Four cross members stiffen the middle panel of an upholstered headboard, so 4,000 are used each year. Each spans 1,258 mm between two pine uprights, 30 mm thick and 55 mm deep, and backs a 9 mm plywood face that is glued to its front; a cloth closes the panel 3 mm behind the backs of the uprights. Above each of the middle two, a row of 6 mm high slots in the plywood is centred 20 mm from the member's own centre line, and must stay open for tapes. The worst load is a person's 500 N lean at mid-span, taken by one member alone.

Bending under the lean settles the section. Planed pine 55 mm deep and 30 mm high gives 500 N x 1,258 mm / 4 / 15,125 mm³ = 10.4 MPa. The full 55 mm brings it flush with the uprights at front and back, so the plywood glues to one plane and nothing presses on the cloth.

At 30 mm high, its top edge is 15 mm above the centre line and the slots begin at 17 mm. That leaves 2 mm, so the batten supports the board close below the slots without covering them.

The ends are sawn square and glued. Each has one 3.5 mm pilot, 42 mm deep, for a 5 x 70 mm screw that comes through the upright and reaches 40 mm into the batten. The pilot keeps the screw from splitting the end grain.

CAD program (CadQuery, mm):

```python
"""Centre batten."""

import cadquery as cq

FIELD_W = 330
CENTRE_W = 4 * FIELD_W
CLOTH = 1
BATTEN_D = 55
BATTEN_T = 30
CENTRE_BATTEN_L = CENTRE_W - 2 * CLOTH - 2 * BATTEN_T

length = CENTRE_BATTEN_L

result = (
    cq.Workplane("XY")
    .box(length, BATTEN_D, BATTEN_T)
    .faces("<X")
    .workplane()
    .hole(3.5, 42)
    .faces(">X")
    .workplane()
    .hole(3.5, 42)
)
```
